About 1.45 litres of water a second pass upward through this sheet in a pool cleaner, and sand of 0.2 mm must stay below it. A plastic frame is moulded round it: the frame's rounded opening is about 250 x 313 mm with flats at x = ±122 mm, its solid rim reaches 11 mm further out, and a central ring spans diameters from 57 to 78 mm; ribs divide the opening into bays of up to 63 x 44 mm. The sheet is rinsed and brushed after each use, stays in chlorinated water, and is needed 30,000 times a year.

Sand of 0.2 mm sets the opening, so I take a 180 micron mesh. It is woven from polyester monofilament: single smooth threads rinse clean, and they stand the heat of the plastic that is moulded over them. Steel mesh would last too, but it costs more and keeps every dent.

At about 0.059 m² of open bays, 1.45 L/s passes at only 25 mm/s, so the fine mesh costs little pressure while it is clean.

The sheet is 0.3 mm thick and cut from the roll on a steel-rule die, outline and hole in one stroke. Its edge reaches 6 mm into the frame's rim, and its 68 mm hole leaves 5 mm inside the central ring. The plastic flows through the weave there and locks it. The edge also stops short of the rim's outside, so no threads stick out to fray.

The part in build123d (millimetres):

```python
"""Filter mesh. Polyester mesh of 180 micron."""

import math
from build123d import *

DRAFT = 1.0
HALF_W, HALF_L, SQUARENESS = 139.5, 171, 4
LIP_OUT = 3.4
PANEL_X = 133
WELL_D = 56
MESH_T = 0.3


def tan(degrees):
    return math.tan(math.radians(degrees))


def level(z):
    return Plane.XY.offset(z)


def outline(corners, grow=0.0):
    """A polygon of corners (u, v, radius), listed anticlockwise and grown all round."""
    spots, ends = [Vector(u, v) for u, v, _ in corners], []
    for k, (spot, (_, _, radius)) in enumerate(zip(spots, corners)):
        come, go = (spot - spots[k - 1]).normalized(), (spots[(k + 1) % len(spots)] - spot).normalized()
        turn = math.atan2(come.cross(go).Z, come.dot(go))
        out = (come + go).normalized().cross(Vector(0, 0, 1))
        spot += out * (grow / math.cos(turn / 2))
        radius = radius and max(radius + math.copysign(1, turn) * grow, 0.3)
        back = radius * abs(math.tan(turn / 2))
        ends.append((spot - come * back, spot - out * math.copysign(radius, turn) * (1 / math.cos(turn / 2) - 1), spot + go * back))
    edges = []
    for (start, crown, end), after in zip(ends, ends[1:] + ends[:1]):
        edges += [Edge.make_three_point_arc(start, crown, end)] if (end - start).length > 1e-6 else []
        edges.append(Edge.make_line(end, after[0]))
    return Face(Wire(edges))


def oblong(half_u, half_v, radius, u=0.0, v=0.0):
    return [(u + i * half_u, v + j * half_v, radius) for i, j in ((1, -1), (1, 1), (-1, 1), (-1, -1))]


def ruled(*faces):
    return Solid.make_loft([face.outer_wire() for face in faces], ruled=True)


def drafted(plane, corners, height, draft=DRAFT, grow=0.0):
    """A prism on a plane that narrows by its draft as it leaves the plane."""
    return ruled(plane * outline(corners, grow), plane.offset(height) * outline(corners, grow - abs(height) * tan(draft)))


def post(plane, u, v, d, height, draft=DRAFT):
    """A round boss or core pin of diameter d at the plane."""
    base = Plane(plane.from_local_coords((u, v, 0)), z_dir=plane.z_dir * math.copysign(1, height))
    if not draft:
        return Solid.make_cylinder(d / 2, abs(height), base)
    return Solid.make_cone(d / 2, d / 2 - abs(height) * tan(draft), abs(height), base)


def squircle(z, half, ahead, behind, n):
    """A level outline between an ellipse (n = 2) and a rectangle."""
    steps, points = 20, []
    for k in range(steps + 1):
        c, s = math.sin(math.pi * k / steps), -math.cos(math.pi * k / steps)
        reach = (abs(c) ** n + abs(s) ** n) ** (-1 / n)
        points.append(Vector(half * c * reach, (ahead if s < 0 else behind) * s * reach, z))
    way = Vector(half * math.pi / steps, 0, 0)
    right = Edge.make_spline(points, [way, -way], parameters=list(range(steps + 1)), scale=False)
    left = Edge.make_spline([Vector(-p.X, p.Y, z) for p in reversed(points)], [-way, way], parameters=list(range(steps + 1)), scale=False)
    return Face(Wire([right, left]))


def rim(z, inset):
    """The body's outline in plan, drawn in by inset."""
    return squircle(z, HALF_W - inset, HALF_L - inset, HALF_L - inset, SQUARENESS)


def filter_outline(z, inset, height, draft):
    """A prism of the body's outline, drawn in by inset, with a flat on the right and the left."""
    narrow = abs(height) * tan(draft)
    flat = drafted(level(z), oblong(PANEL_X + LIP_OUT - inset, 200, 0), height, draft)
    return ruled(rim(z, inset), rim(z + height, inset + narrow)) & flat


with BuildPart() as mesh:
    add(filter_outline(0, 8.5, MESH_T, 0))
    add(post(Plane.XY, 0, 0, WELL_D + 12, MESH_T, 0), mode=Mode.SUBTRACT)

result = mesh.part
```
